To take the play out of a robot's last gear pair, a pinion is split in two, and this piece is the loose half: it turns on the keyed half's 18 mm hub and is pushed round by springs until the two halves bear on opposite flanks of an 88-tooth gear, module 1, at 72 mm centres. The keyed half has 56 teeth; four springs, 6 mm across and 11 mm long under 32 N each, lie half sunk in its face at 17.5 mm radius, and a 3 × 10 mm spring pin (ISO 8752) stands in that face at 20 mm radius, 45° from a spring. There are 5 mm between that face and a retaining washer, the halves shift by 0.16 mm at the pitch line in mesh and must stay within about 0.3 mm out of it, and we need 1,000 a year.

The springs give 4 × 32 N × 17.5 mm = 2.24 N m, or 3.5 N m at the large gear; up to that load there is no play, given the solid pin below. The tooth force is only 80 N, but the flanks rub for life. So the gear is 42CrMo4, turned, hobbed with 56 teeth, hardened, and ground in its 18 mm bore.

It is 4.9 mm wide, which leaves 0.1 mm under the washer so that it can turn.

Four pockets, 3.1 mm deep, take the other half of each spring and leave a 1.8 mm floor. They are 14.5 mm long against an 11 mm spring: each spring bears on one end only, and the free end gives the keyed half's push room. Their outer corners stay about 3.5 mm inside the tooth roots.

The pockets are cut 0.33° round from the teeth, which is the 0.16 mm shift in mesh. The pin runs in a 3.4 mm hole. A true 3 mm pin has 0.2 mm each way in it, which is 0.2 × 28 / 20 = 0.28 mm at the pitch line. That lets the springs work, yet keeps the teeth nearly in line when the pinion is out of mesh. A 3.5 mm hole would give 0.25 × 28 / 20 = 0.35 mm, just over the 0.3 mm asked for. The 0.28 mm is still more than the 0.16 mm that the mesh takes, so the halves are turned back by about 0.12 mm against the springs as the pinion is slid in.

A spring pin would spoil this. It is 3.3 to 3.5 mm across before it is driven in, and the end that stands out opens again toward that size. In the 3.4 mm hole, from 3.17 mm on it stops the halves short of their 0.16 mm, and play is left in the mesh. So I ask the keyed half's designer for a solid pin in its place, 3 m6 × 10 (ISO 2338), pressed into a hole reamed to 3 H7 in that half. As m6 in H7 can come out 0.008 mm loose, retaining compound in that hole holds the pin.

CAD program (build123d, mm):

```python
"""Scissor gear. z runs from the back of the keyed half toward the washer; the keyed half's face is at z = 5."""

import math
from dataclasses import dataclass
from build123d import *

LEAD = 0.5  # lead-in chamfer of bores and spigots
PITCH = {3: 0.5, 4: 0.7, 5: 0.8, 6: 1, 8: 1.25, 10: 1.5, 12: 1.75, 14: 2}
WAYS = {"+X": (1, 0, 0), "-X": (-1, 0, 0), "+Y": (0, 1, 0), "-Y": (0, -1, 0), "+Z": (0, 0, 1), "-Z": (0, 0, -1)}
ACROSS = {"X": Plane.YZ, "Y": Plane.XZ, "Z": Plane.XY}


def along(way, origin=(0, 0, 0)):
    """The place of a round piece whose own z points that way."""
    return Plane(origin, x_dir=(0, 1, 0) if way[1] == "X" else (1, 0, 0), z_dir=WAYS[way]).location


def spot(place, point=(0, 0, 0)):
    return tuple(round(v, 4) + 0.0 for v in (place * Pos(*point)).position)


def polar(r, angle):
    return r * math.cos(math.radians(angle)), r * math.sin(math.radians(angle))


def rectangle(u0, u1, v0, v1, r=0):
    return [(u0, v0, r), (u1, v0, r), (u1, v1, r), (u0, v1, r)]


def wrap(circles):
    """The outline that runs anticlockwise round circles (u, v, r); a negative r is a hollow corner."""
    normals = [math.atan2(b[1] - a[1], b[0] - a[0]) - math.acos((a[2] - b[2]) / math.dist(a[:2], b[:2])) for a, b in zip(circles, [*circles[1:], circles[0]])]
    rim = lambda c, angle: (c[0] + c[2] * math.cos(angle), c[1] + c[2] * math.sin(angle))
    edges = []
    for k, c in enumerate(circles):
        arrive, leave = normals[k - 1], normals[k]
        if c[2]:
            turn = (leave - arrive) % math.tau if c[2] > 0 else -((arrive - leave) % math.tau)
            edges.append(Edge.make_three_point_arc(rim(c, arrive), rim(c, arrive + turn / 2), rim(c, leave)))
        edges.append(Edge.make_line(rim(c, leave), rim(circles[(k + 1) % len(circles)], leave)))
    return Face(Wire(edges))


def rounded(corners):
    """The outline through corners (u, v, radius), anticlockwise."""
    circles = []
    for k, (u, v, r) in enumerate(corners):
        back, on = ((Vector(*c[:2]) - Vector(u, v)).normalized() for c in (corners[k - 1], corners[(k + 1) % len(corners)]))
        centre = Vector(u, v) + (back + on) * (r / abs(on.cross(back).Z) if r else 0)
        circles.append((centre.X, centre.Y, math.copysign(r, on.cross(back).Z)))
    return wrap(circles)


def prism(outline, axis, low, high, edge=0):
    """An outline drawn across the axis, from low to high, with both rims rounded."""
    with BuildPart() as part:
        extrude(outline, amount=high - low, dir=(0, 0, 1))
        if edge:
            levels = part.edges().group_by(Axis.Z)
            fillet(levels[0] + levels[-1], edge)
    return ACROSS[axis].offset(-high if axis == "Y" else low) * part.part


def block(x0, x1, y0, y1, z0, z1, r=0):
    with BuildPart() as part:
        with Locations((x0, y0, z0)):
            Box(x1 - x0, y1 - y0, z1 - z0, align=Align.MIN)
        if r:
            fillet(part.edges(), r)
    return part.part


def turned(outside, inside=()):
    """A round body about z from its profiles (diameter, z), both rising."""
    inside = inside or [(0, outside[0][1]), (0, outside[-1][1])]
    with BuildPart() as part:
        with BuildSketch(Plane.XZ):
            Polygon(*[(d / 2, z) for d, z in [*outside, *inside[::-1]]], align=None)
        revolve(axis=Axis.Z)
    return part.part


def shaft(start, *steps, lead=LEAD):
    """A profile from start through steps (diameter, up to z), chamfered at each outer corner."""
    profile = []
    for k, (d, end) in enumerate(steps):
        proud = [not 0 <= n < len(steps) or (d - steps[n][0]) * lead > 3 * lead * lead for n in (k - 1, k + 1)]
        profile += [(d - 2 * lead, start), (d, start + abs(lead))] if proud[0] and lead else [(d, start)]
        profile += [(d, end - abs(lead)), (d - 2 * lead, end)] if proud[1] and lead else [(d, end)]
        start = end
    return profile


def bore(start, *steps, lead=LEAD):
    return shaft(start, *steps, lead=-lead)


BACKLASH = 0.08  # off the teeth of each gear


def involute(module, teeth):
    """A 20 degree spur gear's outline, with a gap on +x."""
    pitch = module * teeth / 2
    base, root, tip = pitch * math.cos(math.radians(20)), pitch - 1.25 * module, pitch + module
    roll = lambda r: math.degrees(math.tan(math.acos(min(base / r, 1))) - math.acos(min(base / r, 1)))
    half = lambda r: 90 / teeth - math.degrees(BACKLASH / 2 / pitch) + roll(pitch) - roll(r)
    edges = []
    for k in range(teeth):
        middle = (k + 0.5) * 360 / teeth
        up, down = ([polar(r, middle + side * half(r)) for r in (root, pitch, tip)] for side in (-1, 1))
        edges += [Edge.make_three_point_arc(*up), Edge.make_line(up[2], down[2]), Edge.make_three_point_arc(*down[::-1]),
                  Edge.make_line(down[0], polar(root, middle + 360 / teeth - half(root)))]
    return Face(Wire(edges))


@dataclass
class Holes:
    """Drilled from points on the face. kind: "drill", "tap" or "ream". A blind thread is drilled three pitches deeper."""
    name: str
    way: str
    points: list
    d: float
    depth: float
    kind: str = "drill"
    blind: bool = False
    fine: float = 0

    @property
    def pitch(self):
        return self.fine or PITCH[self.d]

    @property
    def core(self):
        return round(self.d - (self.pitch - 0.01 if self.kind != "ream" else 0.2 if self.d <= 13 else 0.5), 1)

    @property
    def drilled(self):
        return self.depth + (0 if not self.blind else 1 if self.kind == "ream" else 3 * self.pitch)

    def cutters(self):
        profile = [(self.d, -self.depth - (0 if self.blind else 0.5)), (self.d, 0.5)]
        if self.blind:
            profile = [(self.core, -self.drilled), (self.core, -self.depth), *profile]
        return [along(self.way, p) * turned(profile) for p in self.points]

    def threads(self):
        return [{"male": False, "d": self.d, "pitch": self.pitch, "from": p, "to": spot(along(self.way, p), (0, 0, -self.depth))} for p in self.points]


@dataclass
class Flat:
    """A face or pocket at a level, cleared to a height within its outline by a cutter of that size."""
    name: str
    way: str
    level: float
    outline: Face
    height: float
    cutter: float = 20

    def cutters(self):
        low = self.level if self.way[0] == "+" else self.level - self.height
        return [prism(self.outline, self.way[1], low, low + self.height)]


def machine(features):
    if features:
        add([cutter for feature in features for cutter in feature.cutters()], mode=Mode.SUBTRACT)


J6_MODULE = 1
J6_PINION_TEETH = 56
J6_PINION_WIDTH, J6_PINION_HALF, J6_PINION_HUB, J6_PINION_D = 10, 5, 18, J6_MODULE * (J6_PINION_TEETH + 2)
SCISSOR_SPAN = (J6_PINION_HALF, J6_PINION_WIDTH - 0.1)
SCISSOR_GEAR = shaft(SCISSOR_SPAN[0], (J6_PINION_D, SCISSOR_SPAN[1]), lead=0.3), bore(SCISSOR_SPAN[0], (J6_PINION_HUB, SCISSOR_SPAN[1]), lead=0.3)
SCISSOR_SPRING = {"wire": 0.9, "outer": 6, "active_coils": 5, "free_length": 14.2, "fitted_length": 11}  # 32 N each: no play up to 3.5 N m at the large gear
SCISSOR_R, SCISSOR_ANGLES, SCISSOR_TWIST = 17.5, (0, 90, 180, 270), math.degrees(4 * BACKLASH / J6_MODULE / J6_PINION_TEETH)
SCISSOR_PIN, SCISSOR_PIN_D = polar(20, 45), 3  # a solid pin, 3 m6: out of mesh, it keeps the halves' teeth within 0.28 of each other


def spring_pockets(way, twist=0):
    """Half of each spring lies in either gear, and bears on one end of its pocket."""
    side, half, end = WAYS[way][2], SCISSOR_SPRING["outer"] / 2, SCISSOR_SPRING["fitted_length"] / 2
    outline = rounded(rectangle(SCISSOR_R - half - 1.3, SCISSOR_R + half + 1.3, *sorted((-side * end, side * (end + 3.5))), 1.3))
    return [Flat("spring pocket", way, J6_PINION_HALF - side * (half + 0.1), Rot(0, 0, angle - twist) * outline, half + 0.1, 2.5) for angle in SCISSOR_ANGLES]


SCISSOR_CUTS = [*spring_pockets("-Z", SCISSOR_TWIST), Holes("pin hole", "-Z", [(*SCISSOR_PIN, J6_PINION_HALF)], SCISSOR_PIN_D + 0.4, J6_PINION_HALF)]


def keyway_top(d, key):
    """DIN 6885: from the axis to the keyway's floor in the hub. This gear has no keyway."""
    return d / 2 + {3: 1.4, 5: 2.3, 6: 2.8}[key]


profiles = SCISSOR_GEAR
module = J6_MODULE
teeth = J6_PINION_TEETH
span = SCISSOR_SPAN
key = 0
cuts = SCISSOR_CUTS

with BuildPart() as part:
    add(turned(*profiles))
    with BuildSketch(Plane.XY.offset(span[0])):
        Circle(module * (teeth + 4) / 2)
        add(involute(module, teeth), mode=Mode.SUBTRACT)
    extrude(amount=span[1] - span[0], mode=Mode.SUBTRACT)
    if key:
        add(block(0, keyway_top(profiles[1][1][0], key), -key / 2, key / 2, profiles[1][0][1], profiles[1][-1][1]), mode=Mode.SUBTRACT)
    machine(cuts)

result = part.part
```
